The turntable spindle of a welding positioner runs in two 30208 taper roller bearings, 40 × 80 × 19.75 mm, preloaded against each other by a nut on the spindle. Design their housing. It also holds a 60 × 80 × 8 mm lip seal against spatter at the table end.

Datum is the top face of the cradle's 5 mm plate, heights upward:

- hole in the plate: 102.5 mm, with four M8 screws on a 122 mm circle that thread into the gearbox flange below
- gearbox flange: centring recess 102 mm across, from −5 to −8.5 mm
- spindle flange: 95 mm across, underside at +51.5 mm
- a brush holder begins 73 mm from the axis.

The worst load is 200 kg standing 183 mm off the axis of the level table. Each bearing then takes 9.2 kN radially, with 2.2 kN along the axis. 600 a year.

Both cups seat against one inner shoulder, 6 mm wide with a 70 mm bore. The bearings' pressure centres then lie outward, about 39 mm apart, which suits an overhung load better than the reverse order would. The nut on the spindle sets the preload.

The cup bores are 79.95 mm for a press fit, with 10 mm of wall round them. The upper bore runs on to the top and takes the seal as well. The top is at +50 mm, 1.5 mm under the spindle flange.

A 140 mm flange, 10 mm thick, stays inside the 73 mm limit and spreads the load on the thin plate. Below it a 101.95 mm spigot passes through the plate and 3 mm into the gearbox flange, so spindle and gearbox share one centre.

S235 is strong enough for these loads. Seats, spigot and flange face are turned in one chucking, which keeps them in line.

CAD program (build123d, mm):

```python
"""Bearing housing. z = 0 lies 35 mm below the top face of the cradle's plate."""

from build123d import *

LOW = (Align.CENTER, Align.CENTER, Align.MIN)
CLEAR = {3: 3.4, 4: 4.5, 6: 6.6, 8: 9, 10: 11}  # clearance holes by thread
CRADLE_TOP = 35
BEARING_OD = 80
SHOULDER_D, SHOULDER_FROM, SHOULDER_TO = 70, 50, 56
CUP_SEAT = BEARING_OD - 0.05  # the cups are pressed in
HOUSING_D, HOUSING_FLANGE, HOUSING_FLANGE_T, HOUSING_PCD = 100, 140, 10, 122
HOUSING_SPIGOT, HOUSING_FROM, HOUSING_TO, SPIGOT_PLAY = 102, 27, 85, 0.05


def turned(*steps):
    """The half section through (diameter, z) corners, to be revolved about Z."""
    with BuildSketch(Plane.XZ) as section:
        Polygon(*[(d / 2, z) for d, z in steps], align=None)
    return section.sketch


spigot, flange_top = HOUSING_SPIGOT - SPIGOT_PLAY, CRADLE_TOP + HOUSING_FLANGE_T
section = turned((CUP_SEAT, HOUSING_FROM + 1), (CUP_SEAT + 2, HOUSING_FROM), (spigot - 2, HOUSING_FROM), (spigot, HOUSING_FROM + 1), (spigot, CRADLE_TOP),
                 (HOUSING_FLANGE, CRADLE_TOP), (HOUSING_FLANGE, flange_top - 1), (HOUSING_FLANGE - 2, flange_top), (HOUSING_D, flange_top), (HOUSING_D, HOUSING_TO - 1),
                 (HOUSING_D - 2, HOUSING_TO), (CUP_SEAT + 1, HOUSING_TO), (CUP_SEAT, HOUSING_TO - 1), (CUP_SEAT, SHOULDER_TO), (SHOULDER_D, SHOULDER_TO),
                 (SHOULDER_D, SHOULDER_FROM), (CUP_SEAT, SHOULDER_FROM))
with BuildPart() as housing:
    revolve(section, Axis.Z)
    with PolarLocations(HOUSING_PCD / 2, 4, 45):
        Cylinder(CLEAR[8] / 2, HOUSING_TO, align=LOW, mode=Mode.SUBTRACT)

result = housing.part
```
